Rear half of a toy's gearbox. Datum: the seam is y = 0, rear positive; x = 0 is the main axis; z is height above the floor.

- 2 mm steel shafts in the seam: x = 0, z 12–36 and 53–104; x = −14.5, z 24–64.
- Wheels sweep up to 12.35 mm radius at z 28–34 on x = 0 and z 28–48 on x = −14.5; 9 mm and 6.5 mm at z 57–63. On x = 0 a clutch with its spring and collar, up to 4.2 mm radius, takes z 54.6–71.
- Motor: 20.1 mm across, flats 15.1 apart, x 1.3–26.3, z 44.5. Its shaft, with a 6.4 mm pinion, reaches x = −7.7; its tabs, at y = ±6.6, reach x = 29.3.
- A turret's neck turns at z 17.6–26, and tapers upward from 5.38 to 5.2 mm. The turret's tyres circle it from 5.1 mm off the axis outward, up to z 20.
- Skirt posts touch at y = 1.3: (20.6, 30), (20, 58), (−31.3, 33). Two skirt ribs, at x = ±3 and from y = 10.5 back, press down on the box at z 35.4.
- A battery bay stands behind, at y = 14.25.
- The front half's screw bosses: (−21.2, 23.6), (−25.7, 53.3), (±6.5, 94.7). The first two have 3.6 mm spigots that reach y = 0.7. A fork sits on the last two, at y = 2.6.
- At z 78–92 it passes a 23 mm collar centred on y = 7. Gussets in the collar hold it at z 89.3–91.5, with faces at x = ±6.75 and y = 1.42.

A wrenched arm pushes 69 N sideways at z 102. 200,000 yearly.

All shafts lie in the seam, so this half can be one ABS moulding drawn straight back, with every bearing an open half bore.

The bores are 2.16 mm for the 2 mm shafts, greased. The turret's neck gets only 0.05 mm of play all round, since it keeps the turret upright. Chambers of 12.8 mm radius leave 0.45 mm round the largest wheels, behind walls of 1.2 mm.

Above the gears the box narrows to a column of 4 mm radius, to pass the collar. Webs out to 6.6 mm on each side stiffen it against the 69 N and give the collar something to hold. At the top it widens to a block 18.8 mm across and 2.6 mm thick, which carries the fork and the upper bearing, close below the push.

A flange 1.3 mm thick meets the three posts. Two sockets of 3.7 mm locate the front half.

The part in build123d (millimetres):

```python
"""Gearbox rear."""

from math import atan2, copysign, cos, radians, tan
from build123d import *

REAR = 1
DRAFT = tan(radians(1))
RIB_DRAFT = tan(radians(0.6))
SEATED = 0.03  # the grease on the turret's thrust face
FAR = 300
CLEAR_D = 2.5
BOSS_D = 4.6
TURRET_NECK_R, TURRET_NECK_PLAY, TURRET_TOP, TURRET_NECK_TOP = 2.6, 0.05, 17.6, 26  # it leans 0.7 degrees at most
MODULE = 0.5
PINION_TEETH = 10
WHEEL_TEETH = 48
LAY_X = -MODULE * (PINION_TEETH + WHEEL_TEETH) / 2
FREE_D = 2.16
SHAFTS = {"main": (12.3, 24), "lay": (24.2, 40), "crank": (53, 50.6), "axle": (-8.9, 19.6), "idler": (-6, 12)}  # start, length
MOTOR_X, MOTOR_Z, MOTOR_D, MOTOR_FLATS, MOTOR_L, MOTOR_TAB = 1.3, 44.5, 20.1, 15.1, 25, 6.6  # size 130
CASE_WALL = 1.2
CHAMBERS = [(0, 12.8, 27.4, 34.2), (LAY_X, 12.8, 27.4, 48.4), (LAY_X, 2.8, 25.4, 29), (LAY_X, 7.1, 49.7, 63.1),
            (0, 9.6, 54.5, 62.5), (0, 4.6, 61, 71.3), (0, 2.8, 72.5, 91.2)]
CASE_FLANGE = [(-24.4, 20.7, 2.8), (-17, 20.7, 2), (-12, 22.7, 0), (7, 22.7, 0), (24, 27, 3), (24, 61.5, 3), (-22, 61.5, 3), (-29, 55, 3),
               (-29, 39, 0), (-34.4, 35, 2), (-34.4, 30.5, 2), (-26, 26.6, 0)]
CASE_HEAD, CASE_HEAD_T, CASE_FLANGE_T, CASE_SEAT_Y = (9.4, 92.2, 99.8), 2.6, 1.3, 2.4
CASE_SCREWS, CASE_MOUNTS, FORK_SCREW = [(-21.2, 23.6), (-25.7, 53.3)], [(20.6, 30), (20, 58), (-31.3, 33)], (6.5, 94.7)
COLUMN_WEB = [(3.5, 81, 0), (6.6, 86, 0), (6.6, 93, 0)]


def outline(corners, inset=0):
    """A closed wire through corners (u, v, radius), drawn in by inset."""
    spots = [Vector(u, v) for u, v, _ in corners]
    sense = copysign(1, sum(a.cross(b).Z for a, b in zip(spots, spots[1:] + spots[:1])))
    bends = []
    for before, spot, after, (*_, radius) in zip(spots[-1:] + spots, spots, spots[1:] + spots[:1], corners):
        a, b = (spot - before).normalized(), (after - spot).normalized()
        turn = atan2(a.cross(b).Z, a.dot(b)) * sense
        spot = spot + Vector(-a.Y - b.Y, a.X + b.X) * (sense * inset / (1 + a.dot(b)))
        r = radius and max(radius - inset * copysign(1, turn), 0.2)
        reach = r * tan(abs(turn) / 2)
        bends.append((spot - a * reach, r and spot + (b - a).normalized() * (r / cos(turn / 2) - r), spot + b * reach))
    edges = []
    for (start, middle, end), following in zip(bends, bends[1:] + bends[:1]):
        edges += [Edge.make_three_point_arc(start, middle, end)] if (end - start).length else []
        edges.append(Edge.make_line(end, following[0]))
    return Wire(edges)


def mirrored(half):
    """The corners of a symmetric outline, from those of its +x half."""
    return half + [(-u, v, r) for u, v, r in reversed(half) if u]


def oblong(u0, u1, v0, v1, radius=0):
    return [(u0, v0, radius), (u1, v0, radius), (u1, v1, radius), (u0, v1, radius)]


def across(axis, at):
    """The sketch plane square to an axis: (y, z) for x, (x, z) for y, (x, y) for z."""
    return {"x": Plane.YZ.offset(at), "y": Plane.XZ.offset(-at), "z": Plane.XY.offset(at)}[axis]


def prism(corners, axis, *stations):
    """An outline carried along an axis through stations (place, inset)."""
    return Solid.make_loft([across(axis, at) * outline(corners, inset) for at, inset in stations], ruled=True)


def drafted(corners, axis, root, tip, inset=0, draft=DRAFT):
    """An outline that narrows from its root to its tip."""
    return prism(corners, axis, (root, inset), (tip, inset + abs(tip - root) * draft))


def cupped(corners, side, depth, inset=0):
    """An outline drafted from just beyond the seam to a depth."""
    return drafted(corners, "y", -side * (1 + inset), side * (depth - inset), inset - (1 + inset) * DRAFT)


def turned(profile, axis, u=0, v=0, inset=0):
    """A profile (radius, place along the axis[, corner radius]) revolved about an axis through (u, v)."""
    centre = across(axis, 0).from_local_coords((u, v))
    way, out = {"x": ((1, 0, 0), (0, 0, 1)), "y": ((0, 1, 0), (0, 0, -1)), "z": ((0, 0, 1), (0, 1, 0))}[axis]
    plane = Plane(centre, x_dir=out, z_dir=Vector(out).cross(Vector(way)))
    return Solid.revolve(plane * Face(outline([(*p, 0)[:3] for p in profile], inset)), 360, Axis(centre, way))


def pin(axis, u, v, tip, root, d, draft=0):
    """A round pin, d across at its tip, that grows toward its root."""
    return turned([(0, tip), (d / 2, tip), (d / 2 + abs(root - tip) * draft, root), (0, root)], axis, u, v)


def both(places):
    return [(hand * u, *rest) for u, *rest in places for hand in (1, -1)]


def beyond_seam(side):
    """All that lies on the other shell's side."""
    return prism(oblong(-FAR, FAR, -FAR, FAR), "y", (0, 0), (-side * FAR, 0))


def rib(x0, x1, z0, z1, side, tip=0):
    """A rib that stands on a shell's wall and ends at y = tip."""
    return drafted(oblong(min(x0, x1), max(x0, x1), z0, z1), "y", tip + side * 45, tip, -45 * RIB_DRAFT, RIB_DRAFT)


def drum(x, r, low, high, side, wall=0):
    return pin("z", x, 0, low - 3, high + 3, 2 * (r + wall)) & cupped(oblong(x - 20, x + 20, low - wall, high + wall), side, 20)


def motor_bed(side, wall=0):
    low, high = MOTOR_Z - MOTOR_FLATS / 2 - 0.15, MOTOR_Z + MOTOR_FLATS / 2 + 0.15
    flats = oblong(MOTOR_X - 0.2 - wall, MOTOR_X + MOTOR_L + 0.2 + wall, low - 1.6 * wall, high + 1.6 * wall)
    return pin("x", 0, MOTOR_Z, -3, 32, MOTOR_D + 0.2 + 2 * wall) & cupped(flats, side, 20)


def pinion_room(side, wall=0):
    return cupped(oblong(-8, MOTOR_X - 1.4 + wall, 35 if wall else 38.5, CHAMBERS[1][3] + wall - 0.1), side, 6.5 + wall)


def gearbox_rooms(side):
    return [drum(*chamber, side) for chamber in CHAMBERS] + [motor_bed(side), pinion_room(side)]


def turret_neck(play=0):
    return pin("z", 0, 0, TURRET_NECK_TOP + 4 * play, TURRET_TOP - 0.5, 2 * (TURRET_NECK_R + play), RIB_DRAFT)


def gearbox_bores(side):
    (main, main_l), (lay, lay_l), (crank, crank_l) = (SHAFTS[name] for name in ("main", "lay", "crank"))
    return [pin("z", 0, 0, TURRET_TOP, main + main_l + 0.4, FREE_D), pin("z", LAY_X, 0, lay - 0.4, lay + lay_l + 1, FREE_D),
            pin("z", 0, 0, crank - 0.3, CASE_HEAD[2] + 1, FREE_D), turret_neck(TURRET_NECK_PLAY),
            pin("x", 0, MOTOR_Z, -2, 3, 6.2), cupped(oblong(MOTOR_L - 2, MOTOR_L + 4.5, MOTOR_Z - 3.4, MOTOR_Z + 3.4), side, MOTOR_TAB + 1.2)]


def gearbox_half(side):
    half, low, high = CASE_HEAD
    with BuildPart() as case:
        add([drum(*chamber, side, CASE_WALL) for chamber in CHAMBERS] + [motor_bed(side, CASE_WALL), pinion_room(side, CASE_WALL)])
        add([drum(0, TURRET_NECK_R + 1.6, TURRET_TOP + SEATED, 27, side), drum(LAY_X, 2.6, 22.6, 25, side), drum(0, 2.5, 51.6, 54, side)])
        add([cupped(CASE_FLANGE, side, CASE_FLANGE_T), cupped(mirrored(COLUMN_WEB), side, CASE_FLANGE_T)])
        add(cupped(oblong(-half, half, low, high, 1), side, CASE_HEAD_T))
        add([pin("y", x, z, side * CASE_HEAD_T, 0, BOSS_D + 0.2) for x, z in both([FORK_SCREW])])
        add([beyond_seam(side)] + gearbox_rooms(side), mode=Mode.SUBTRACT)
        add(rib(-3.5, 2, CHAMBERS[0][3] + 0.1, 36.8, side) & (drum(*CHAMBERS[1], side, 0.5) + pinion_room(side, 0.5)))  # the main shaft's upper bearing
        add(gearbox_bores(side) + [pin("y", x, z, -3, 3, CLEAR_D) for x, z in CASE_MOUNTS], mode=Mode.SUBTRACT)
    return case.part


CASE_JOINTS = CASE_SCREWS + both([FORK_SCREW])

with BuildPart() as case:
    add(gearbox_half(REAR))
    add([pin("y", x, z, CASE_SEAT_Y, 1, BOSS_D + 0.6) for x, z in CASE_SCREWS])
    add([pin("y", x, z, -1, 4, CLEAR_D) for x, z in CASE_JOINTS] + [pin("y", x, z, -1, 0.8, 3.7) for x, z in CASE_SCREWS], mode=Mode.SUBTRACT)

result = case.part
```
